A 6 mm round encoder lead leaves a motor's plastic cover through its side wall. The bush closes that hole round the lead and spares the lead a sharp bend.

Requirements, from the wall's outer face on the lead's axis:

- The wall is 2.5 mm thick there. Its hole is 7.5 mm square with 2.5 mm corner radii.
- Outside, the flat round the hole is 9.6 mm wide.
- The bush is fitted from outside, without tools, before the lead is threaded through. It must not turn or come out afterwards.
- Inside, a cable tie on the lead stops against the bush. Its head is 4.4 mm wide and lies 2.8 to 6.3 mm from the axis. A tug on the lead is 30 N.
- Dripping water, oil mist, about 85 °C.
- Rigid parts nearby allow 24 mm outside the wall.
- 20,000 a year.

It has to squeeze through a hole smaller than its own lip, seal, and bend with the lead. That calls for an elastomer; TPU can be injection moulded and resists wear and oil.

A 9 mm square collar stops outside. Behind the wall a lip of 8.7 mm overlaps the hole by 0.6 mm all round. It tapers by 25° to 7.4 mm, so its tip enters the hole by itself. Collar and lip stand 2.2 mm apart on a 2.5 mm wall and so grip it. The neck is 7.8 mm square in the 7.5 mm hole, which seals it and stops it turning. The bore is 5.7 mm: the 6 mm lead fills it and keeps the lip from folding back.

Outside, the tail tapers from 8.5 to 7.3 mm and then to 6.4 mm, so stiffness falls off gradually. Five grooves help it bend.

The tie's head bears on about 4 mm², so 30 N makes 8 MPa. The TPU will dent; if it gives way, the head stops on the wall.

CAD program (CadQuery, mm):

```python
"""Encoder bush. Origin on the motor's axis (z), at the cover's rear face. The lead runs along x at y = 4.9, z = 8; the wall's outer face is there at x = -20.69, and outside is toward -x. It is pushed in from outside until its lip springs out behind the wall; the lead then keeps it spread."""

from math import radians, tan
import cadquery as cq

HALF = 20
SEAM_Z = 33
COVER_GASKET = (1, 0.8)  # free and squeezed
COVER_H = SEAM_Z - COVER_GASKET[1]
COVER_WALL = 1.6
COVER_DRAFT = 0.5
BUSH_Y, BUSH_Z = 4.9, 8
LAND = (9.6, 0.9, 2)  # the raised flat round the hole: width, height, radius of its lower corners
BUSH_HOLE = (7.5, 2.5)  # square, so that the bush can't turn: side, corner radius
BUSH_COLLAR = (9, 2.8, 2)  # side, length, corner radius
BUSH_TAIL = (8.5, 7.3, 6.2)  # its ribbed part tapers away from the collar: diameters, length
BUSH_NOSE = (6.4, 1.3)  # and runs out into the lead: diameter, length
BUSH_GROOVES, BUSH_GROOVE = 5, (0.35, 0.25, 1.1)  # width, depth, pitch
BUSH_LIP = (0.6, 1.4)  # overlap behind the wall, length
BUSH_WALL_X = -HALF + (COVER_H - BUSH_Z) * tan(radians(COVER_DRAFT))
BUSH_SQUEEZE = 0.15  # against the hole, the wall and the lead
COLLAR_X, LIP_X = BUSH_WALL_X - LAND[1] + BUSH_SQUEEZE, BUSH_WALL_X + COVER_WALL - BUSH_SQUEEZE  # the faces that grip the wall
ENCODER_LEAD_D = 6
BUSH_BORE = ENCODER_LEAD_D - 2 * BUSH_SQUEEZE
TIE_X = LIP_X + BUSH_LIP[1]  # where its head stops on the bush


def bush_square(x, side, radius):
    """A rounded square about the encoder lead, on the plane at x."""
    square = cq.Sketch().rect(side, side).vertices().fillet(radius).reset()
    return cq.Workplane("YZ", origin=(x, BUSH_Y, BUSH_Z)).placeSketch(square)


(side, length, radius), (hole, hole_r), (lip, lip_l) = BUSH_COLLAR, BUSH_HOLE, BUSH_LIP
(root_d, tip_d, tail_l), (nose_d, nose_l), (width, depth, pitch) = BUSH_TAIL, BUSH_NOSE, BUSH_GROOVE

collar = bush_square(COLLAR_X, side, radius).extrude(-length).faces("<X").edges().fillet(0.3)
neck = bush_square(COLLAR_X, hole + 2 * BUSH_SQUEEZE, hole_r + BUSH_SQUEEZE).extrude(LIP_X - COLLAR_X)
catch = bush_square(LIP_X, hole + 2 * lip, hole_r + lip).extrude(lip_l, taper=25)

# The tail, drawn outward from the collar: fine grooves between its ribs let it bend with the lead
tail_plane = cq.Plane(origin=(COLLAR_X - length, BUSH_Y, BUSH_Z), xDir=(-1, 0, 0), normal=(0, 1, 0))
grooves = (
    cq.Workplane(tail_plane)
    .pushPoints([(k * pitch, (root_d - (root_d - tip_d) * k * pitch / tail_l) / 2) for k in range(1, BUSH_GROOVES + 1)])
    .slot2D(2 * depth, width, 90)
    .revolve(360, (0, 0, 0), (1, 0, 0))
)
tail = (
    cq.Workplane(tail_plane)
    .polyline([(-1, 0), (tail_l + nose_l, 0), (tail_l + nose_l, nose_d / 2), (tail_l, tip_d / 2), (0, root_d / 2), (-1, root_d / 2)])
    .close()
    .revolve(360, (0, 0, 0), (1, 0, 0))
    .cut(grooves)
)

bore = (
    cq.Workplane("YZ", origin=(TIE_X, BUSH_Y, BUSH_Z))
    .circle(BUSH_BORE / 2)
    .extrude(2 * HALF, both=True)
)

result = collar.union(neck).union(catch).union(tail).cut(bore)
```
